This cover closes the room for drives and mains units between a dispenser's deck and its housing, 161 mm apart, indoors among splashes; it carries little but itself, and sixty are made a year. From the deck's top, the machine's middle and front edge, its faces stand at y 180 and 350 within 1,200 of length; the deck has M4 threads at x ±100, ±300 and ±500, y 192, and frame uprights ending at y 348.8 have M4 threads at x −545, −16 and 545, 35 and 125 up. An arm 18 wide moves through the front at x 27, from 67 to 136 up; at the rear, panels 536 and 440 long, centred at x 265 and −280, 81 up, have M3 screws in two rows 139 apart, ±80 and ±240 from the longer one's middle and 0 and ±200 from the other's, the longer one carrying units up to 118 high, and a 10 mm hose union leaves at x −515, 45 up. With mains inside, the cover needs an earth stud, M4 and pressed in, at x 470, y 192.

One strip of sheet can go right round the room, so I roll four R40 corners and weld a single seam in the middle of the back. Rolling needs no tool of its own, which suits sixty a year. 1.2 mm 5052 is light, bends well and doesn't rust under chipped powder.

The front stands on a foot bent 18 inward, with holes over the deck's threads and one of 4 for the earth stud, round which the foot's upper face is masked and stays bare of powder. The sheet's inner face meets the uprights at y 348.8.

The arm gets a slot 30 wide, open at the top and starting 61 up: 6 mm clear on each side and below.

The rear windows are 126 high, which passes the units and leaves room for the panels' nuts. That leaves strips of only about 18 mm above and below, so both get lips 12 deep along their edges. Lips of 8 stiffen the front's upper edge on both sides of the slot.

The part in CadQuery (millimetres):

```python
"""Column cover."""

import math

import cadquery as cq

DEPTH = 350
DECK_Z = 55
HOOD_Z = 216
CORNER_R = 40
SKIN = 1.2
COLUMN_L, COLUMN_Y = 1190, 180
SEAM = 0.2  # root gap of a welded seam
HEAD_X = 27
HEAD_SLOT_W, HEAD_SLOT_Z = 30, 116
COLUMN_FLANGE, COLUMN_SCREWS = 18, [(x, COLUMN_Y + 12) for x in (-500, -300, -100, 100, 300, 500)]
COLUMN_LIP, COLUMN_LIPS = 12, [(-280, 506), (270, 528)]  # x and length; they stiffen the rear wall over and under its windows
FRONT_LIP, FRONT_LIPS = 8, [(-250, 500), (300, 480)]  # and these the front wall, under the housing's floor
UPRIGHT_XS = (-545, -16, 545)
COLUMN_SCREW_ZS = (90, 180)
PAN_DRAIN = (-515, 194)
DRAIN_HOLE = 10.2
DRAIN_OUT_Z = 100
PANEL_X = 265
PANEL_Z = 136
PANEL_WINDOW = (520, 126)
PANEL_SCREWS = [(x, v * 69.5) for x in (-240, -80, 80, 240) for v in (-1, 1)]
SERVICE_X = -280
SERVICE_WINDOW = (424, PANEL_WINDOW[1])
SERVICE_SCREWS = [(x, z) for x in (-200, 0, 200) for _, z in PANEL_SCREWS[:2]]
COLUMN_EARTH = (470, COLUMN_Y + 12)
COVER_HOLE = 4.8  # for M4 in bent and rolled covers
CLINCH_HOLE = {3: 4.2, 4: 5.4}
UP = (0, 0, 1)
DOWN = (0, 0, -1)
BACK = (0, 1, 0)
FRONT = (0, -1, 0)


def about(centres, offsets):
    return [(x + u, y + v) for x, y in centres for u, v in offsets]


def flange(middle, out, up, length, height, t):
    """A square bend of inside radius t and its leg. middle: where the bend starts, on the sheet's outer face; the leg rises to height from that face."""
    side = cq.Plane(origin=middle, xDir=out, normal=cq.Vector(*out).cross(cq.Vector(*up)))
    s = math.sqrt(0.5)
    return (
        cq.Workplane(side)
        .moveTo(0, 0)
        .threePointArc((2 * t * s, 2 * t - 2 * t * s), (2 * t, 2 * t))
        .lineTo(2 * t, height)
        .lineTo(t, height)
        .lineTo(t, 2 * t)
        .threePointArc((t * s, 2 * t - t * s), (0, t))
        .close()
        .extrude(length / 2, both=True)
    )


def band(length, front, height):
    """A cover that is rolled round four corners and welded in the middle of its back."""
    plan = cq.Workplane("XY", origin=(0, (front + DEPTH) / 2, 0))
    outer = plan.rect(length, DEPTH - front).extrude(height).edges("|Z").fillet(CORNER_R)
    inner = (
        plan.rect(length - 2 * SKIN, DEPTH - front - 2 * SKIN)
        .extrude(height)
        .edges("|Z")
        .fillet(CORNER_R - SKIN)
    )
    seam = cq.Workplane("XY").center(0, DEPTH).rect(SEAM, 4 * SKIN).extrude(height)
    return outer.cut(inner).cut(seam)


def wall(y):
    """A workplane across the machine at y, with x to the right and z upward; it extrudes toward the front."""
    return cq.Workplane("XZ", origin=(0, y, 0))


COLUMN_REAR_SCREWS = [(x, z) for x in UPRIGHT_XS for z in COLUMN_SCREW_ZS]
REAR_PANEL_SCREWS = about([(PANEL_X, PANEL_Z)], PANEL_SCREWS) + about([(SERVICE_X, PANEL_Z)], SERVICE_SCREWS)

straight = COLUMN_L - 2 * CORNER_R - 20
height = HOOD_Z - DECK_Z
cover = band(COLUMN_L, COLUMN_Y, height)

# front wall
front = wall(COLUMN_Y + SKIN)
cover = cover.cut(
    front.center(HEAD_X, height)
    .rect(HEAD_SLOT_W, 2 * (HOOD_Z - HEAD_SLOT_Z))
    .extrude(SKIN)
    .edges("|Y")
    .fillet(4)
)
cover = cover.cut(front.rect(straight + 4, 4 * SKIN).extrude(SKIN))  # room for the foot's bend and its reliefs
for x, length in FRONT_LIPS:
    cover = cover.cut(front.center(x, height).rect(length + 4, 4 * SKIN).extrude(SKIN))
    cover = cover.union(flange((x, COLUMN_Y, height - 2 * SKIN), UP, BACK, length, FRONT_LIP, SKIN))

# foot
cover = cover.union(flange((0, COLUMN_Y, 2 * SKIN), DOWN, BACK, straight, COLUMN_FLANGE, SKIN))
cover = cover.cut(cq.Workplane("XY").pushPoints(COLUMN_SCREWS).circle(COVER_HOLE / 2).extrude(SKIN))
cover = cover.cut(cq.Workplane("XY").pushPoints([COLUMN_EARTH]).circle(4 / 2).extrude(SKIN))

# rear wall
rear = wall(DEPTH).center(0, -DECK_Z)
for x, window in ((PANEL_X, PANEL_WINDOW), (SERVICE_X, SERVICE_WINDOW)):
    cover = cover.cut(
        rear.pushPoints([(x, PANEL_Z)]).rect(*window).extrude(SKIN).edges("|Y").fillet(3)
    )
for points, d in (
    (REAR_PANEL_SCREWS, CLINCH_HOLE[3]),
    (COLUMN_REAR_SCREWS, COVER_HOLE),
    ([(PAN_DRAIN[0], DRAIN_OUT_Z)], DRAIN_HOLE),
):
    cover = cover.cut(rear.pushPoints(points).circle(d / 2).extrude(SKIN))
for x, length in COLUMN_LIPS:
    cover = cover.cut(
        rear.pushPoints([(x, DECK_Z), (x, HOOD_Z)]).rect(length + 4, 4 * SKIN).extrude(SKIN)
    )
    for z, out in ((2 * SKIN, DOWN), (height - 2 * SKIN, UP)):
        cover = cover.union(flange((x, DEPTH, z), out, FRONT, length, COLUMN_LIP, SKIN))

result = cover
```
